In a robot's lifting arm, a link 8 mm thick with a 6 mm hole swings through about 36° on a pin fixed in an acetal block 10 mm thick, which also has a 6 mm hole; this part is that pin. Taking the block's face as datum, the link must run from 1 mm to 9 mm out, with an M3 screw and 9 mm washers through the whole joint that must not squeeze either plastic piece. The link pushes with up to 30 N, no one will oil it, and the robot needs two a year.

The screw has to be tight while the link stays free, so the part is a steel tube that takes the clamping itself. It is turned from free-cutting steel in two set-ups and blackened.

One end is 6.08 mm across and 10 mm long. It presses right through the block, so the screw's pull runs from washer to washer in steel. The other end is a 5.9 mm journal that stops 9.2 mm from the block, which leaves the link 0.2 mm free under the washer.

Between them, a flange 12 mm across and 0.8 mm thick seats on the block and sets the link's inner gap, again with 0.2 mm of play.

A 3.2 mm bore passes the M3 screw. The pressure on the link is 30 / (5.9 × 8) = 0.6 MPa, fit for dry acetal on steel. Bending at the flange is 30 × 5 / 18 = 8 MPa.

CAD program (OpenSCAD, mm):

```openscad
// Level sleeve.

$fn = 96;

PLASTIC_PRESS = 0.08;  // a seat in acetal, under the part that is pressed into it
// running fit and end play in acetal plate, which is faced to its thickness
ARM_RUNNING = 0.1;
ARM_PLAY = 0.2;
LEVER_T = 10;
LEVEL_T = 8;
ARM_PIN = 6;
ARM_PIN_BORE = 3.2;
ARM_FLANGE = 12;
ARM_FLANGE_T = 0.8;
ARM_EDGE = 0.2;
ARM_GAP = ARM_FLANGE_T + ARM_PLAY;
link = LEVEL_T;
host = LEVER_T;

press_r = (ARM_PIN + PLASTIC_PRESS) / 2;
running_r = (ARM_PIN - ARM_RUNNING) / 2;
bore_r = ARM_PIN_BORE / 2;
top = ARM_GAP + link + ARM_PLAY;

rotate_extrude()
    polygon([
        [bore_r, -host],
        [press_r - ARM_EDGE, -host],
        [press_r, -host + ARM_EDGE],
        [press_r, 0],
        [ARM_FLANGE / 2, 0],
        [ARM_FLANGE / 2, ARM_FLANGE_T],
        [running_r, ARM_FLANGE_T],
        [running_r, top - ARM_EDGE],
        [running_r - ARM_EDGE, top],
        [bore_r, top]
    ]);
```
